- Front end of a microscope objective's sliding lens barrel; holds the front lens cell and may touch the slide. Datum: the tip plane; distances run rearward.
- Front cell: 5.56 mm boss; flat shoulder at 0.7 mm, out to 6.5 mm diameter; cone to 9.98 mm diameter at 1.85 mm; straight to 4.2 mm.
- Lens barrel: male thread 13 x 0.5 mm, 4.5 to 7.1 mm; 13.48 mm register, 8.2 to 9.7 mm; 15 mm shoulder at 9.7 mm.
- Fixed sleeve: 12.7 mm opening, 2 to 3 mm; behind it a hollow widening from 14.6 mm.
- The cap retreats 2 mm. A shim with a 15.05 mm bore must pass over it.
- Up to 100 N on the tip.
- Wetted by immersion oil, wiped with ethanol.
- Make 20,000 a year.

Oil and ethanol wet this piece, so it is turned brass, polished and plated with nickel and chrome. The whole inside is masked, not just the thread: 0.01 mm of nickel on the wall would take up all the 0.02 mm of play at the front cell and the register.

The tip is a flat ring from 5.6 to 6.56 mm diameter. At 100 N it carries 100 / 9.2 = 11 MPa, well within brass. From there a cone rises to an 11.9 mm nose, leaving 0.4 mm in the sleeve's opening. The step to 15 mm comes at 3.4 mm, behind the sleeve's front wall, and its corner is cut back by 0.6 mm to clear the hollow.

Inside, the front cell rests on a flat seat at 0.7 mm. The cone behind it stays clear, so the flat alone sets the cell's position. A 13.5 mm register centres the cap on the lens barrel with 0.02 mm of play; the thread only pulls it tight. The 15 mm outside lets the shim pass.

The part in CadQuery (millimetres):

```python
"""Nose cap."""

import math
import cadquery as cq

PITCH = 0.5
RELIEF = 1.1
UNDERCUT = 0.2
EDGE = 0.15
TIP_D, NOSE_D, NOSE_CONE_L, NOSE_BEVEL, BOSS_D = 6.56, 11.9, 1.25, 0.2, 5.6
CAP_D, CAP_L, CAP_STEP, CAP_CORNER, CAP_FLOOR = 15, 9.7, 3.4, 0.6, 4.2
CAP_THREAD = 13
REGISTER_D = 13.5
REGISTER_L = 1.5
BOSS_L, CAP_SEAT_D, CAP_BORE, CAP_CONE_END = 0.7, 6.8, 10, 1.7
THREAD_FROM, THREAD_TO = CAP_FLOOR + RELIEF, CAP_L - REGISTER_L - PITCH


def rod(d, z0, z1):
    return cq.Workplane("XY", origin=(0, 0, z0)).circle(d / 2).extrude(z1 - z0)


def section(*corners):
    """A half section to revolve, from (diameter, z) corners."""
    return cq.Workplane("XZ").polyline([(d / 2, z) for d, z in corners]).close()


def rims(piece, *places):
    """The round edges at these (diameter, z) places."""
    return piece.edges("%CIRCLE").filter(
        lambda e: any(math.dist((2 * e.radius(), e.Center().z), place) < 0.001 for place in places))


nose = section((0, 0), (TIP_D, 0), (NOSE_D - NOSE_BEVEL, NOSE_CONE_L), (NOSE_D, NOSE_CONE_L + NOSE_BEVEL),
               (NOSE_D, CAP_STEP), (0, CAP_STEP)).revolve(360, (0, 0, 0), (0, 1, 0))
seat = section((0, BOSS_L), (CAP_SEAT_D, BOSS_L), (CAP_BORE, CAP_CONE_END), (CAP_BORE, CAP_FLOOR),
               (0, CAP_FLOOR)).revolve(360, (0, 0, 0), (0, 1, 0))

cap = (
    nose
    .union(rod(CAP_D, CAP_STEP, CAP_L).faces("<Z").edges().chamfer(CAP_CORNER))
    .cut(rod(BOSS_D, 0, BOSS_L))
    .cut(seat)
    .cut(rod(CAP_THREAD + UNDERCUT, CAP_FLOOR, THREAD_FROM))
    .cut(rod(CAP_THREAD, THREAD_FROM, THREAD_TO))
    .cut(rod(REGISTER_D, THREAD_TO, CAP_L))
)

result = rims(cap, (REGISTER_D, CAP_L), (CAP_BORE, CAP_FLOOR), (BOSS_D, BOSS_L)).chamfer(EDGE)
```
